Two shoulder servos of a desktop robot arm stand back to back, and this piece ties their fronts together and houses the small board that feeds them. Measured from the shoulder axis and the mid-plane, the servos' front face has M2.5 threads at (±14, −6.5), (±14, −38.5) and (±30, −38.5); the board, 1.2 mm thick, stands 2.2 mm off that face, is 56.2 mm wide at most, spans heights −7.8 to −34.8 and is screwed at (±23.5, −31.5). A trunk cable rises to the board in the middle from below, a 4.5 mm lead leaves to one side at height −20 and must not pull on its plugs, a 2 mm plate closes the front, and the arm sweeps past 11.6 mm in front of the servos at height −19.5, and farther off above and below that. It is used indoors, and the yearly need is 100.

An odd outline with a stepped cavity, a hundred times a year and without a mould, is a job for filament printing; I use ABS. The frame is 9 mm deep, so with its 2 mm plate it stays 0.6 mm short of the arm's sweep.

At the back the cavity is 3.4 mm deep: 2.2 mm of air and 1.2 mm of board. Beyond 20.5 mm from the middle the material in front of that recess stays, as two seats that the board is screwed to from behind. Between them the frame is open to the front, for sockets and wires, and a 21 mm gap in the lower edge admits the trunk.

The side notch for the lead is 3.9 mm deep. The closing plate therefore squeezes the 4.5 mm lead by 0.6 mm, and a tug stops there. The frame is printed on its front face, with the seats up.

The model, in build123d:

```python
"""Cover frame. Ties the fronts of the shoulder servos, and holds the shoulder board, which is screwed in from behind."""

from types import SimpleNamespace
from build123d import *

CLEAR = {2: 2.3, 2.5: 2.8, 3: 3.4, 4: 4.5, 5: 5.5}  # clearance holes
LARGE = SimpleNamespace(w=33.5, h=58.5, d=44, head=13.75, corner_x=(-10.5, 41.5), corner_y=13.5, side_x=(6.5, 38.5), hole_z=8, foot_y=10,
                        horn=26, proud=2.6, sunk=2, pcd=22, screw=2.5, boss=10, boss_h=2.3, bay_x=20, bay_deep=11, lid_holes=((10.5, 13.5), (24, -13.5)), head_holes=(),
                        stall=10.6, speed=180)
TRUNK_D = 4.5
COVER_T = 9
COVER = ((35, -42), (35, -35.5), (18.5, -18), (18.5, -3), (11, -3), (8.5, -5.5))  # half outline (x, y) from the mid-plane and the shoulder axis; z runs forward from the servos' front face
COVER_ROOM = ((10.5, -43), (10.5, -35.2), (28.5, -35.2), (28.5, -31.8), (16.3, -18.8), (16.3, -12.6), (10.8, -9.6), (8.5, -7.4))
OUTLET_Z, OUTLET_DEEP = -20, TRUNK_D - 0.6  # where the arm's lead leaves; its notch is shallower than the lead is thick
SPLITTER_T, SPLITTER_GAP, SPLITTER_SEAT_Y, SPLITTER_SCREW = 1.2, 2.2, 20.5, 2.2  # it stands this far off the servos; where its seats begin; its tapping screws
SPLITTER_HOLES = [(s * 23.5, -31.5) for s in (-1, 1)]
COVER_SCREWS = [(s * (LARGE.d / 2 + k * LARGE.hole_z), -LARGE.side_x[i]) for s in (-1, 1) for k, i in ((-1, 0), (-1, 1), (1, 1))]
CUT = Mode.SUBTRACT


def mirror_u(half):
    """A whole outline from its right half."""
    return [*half, *((-u, v) for u, v in reversed(half) if u)]


def ccw(points):
    area = sum(a[0] * b[1] - b[0] * a[1] for a, b in zip(points, [*points[1:], points[0]]))
    return list(points) if area > 0 else list(reversed(points))


def prism(plane, points, amount):
    """A polygon, extruded from its plane."""
    with BuildPart(mode=Mode.PRIVATE) as solid:
        with BuildSketch(plane):
            Polygon(*ccw(points), align=None)
        extrude(amount=amount)
    return solid.part


def pins(plane, points, d, amount):
    """Cylinders at points of a plane: holes or bosses."""
    with BuildPart(mode=Mode.PRIVATE) as solid:
        with BuildSketch(plane):
            with Locations(*points):
                Circle(d / 2)
        extrude(amount=amount)
    return solid.part


def block(x0, x1, y0, y1, z0, z1):
    return prism(Plane.XY.offset(z0), [(x0, y0), (x1, y0), (x1, y1), (x0, y1)], z1 - z0)


def level(z):
    return Plane.XY.offset(z)


def cover_face():
    with BuildSketch(mode=Mode.PRIVATE) as face:
        Polygon(*ccw(mirror_u(COVER)), align=None)
        fillet(face.vertices(), 2)
        with Locations(*COVER_SCREWS):
            Circle(CLEAR[2.5] / 2, mode=CUT)
    return face.sketch


seat = SPLITTER_GAP + SPLITTER_T
with BuildPart() as frame:
    extrude(cover_face(), COVER_T)
    add(prism(Plane.XY, mirror_u(COVER_ROOM), seat), mode=CUT)
    with BuildSketch():  # the room's outer corners stay, as the board's seats
        Polygon(*ccw(mirror_u(COVER_ROOM)), align=None)
        Rectangle(2 * SPLITTER_SEAT_Y, -2 * COVER_ROOM[0][1], mode=Mode.INTERSECT)
    extrude(amount=COVER_T, mode=CUT)
    add(pins(level(seat), SPLITTER_HOLES, 0.8 * SPLITTER_SCREW, COVER_T), mode=CUT)
    add(block(0, COVER[0][0], OUTLET_Z - TRUNK_D / 2, OUTLET_Z + TRUNK_D / 2, COVER_T - OUTLET_DEEP, COVER_T), mode=CUT)  # the plate clamps the arm's lead in this notch

result = frame.part
```
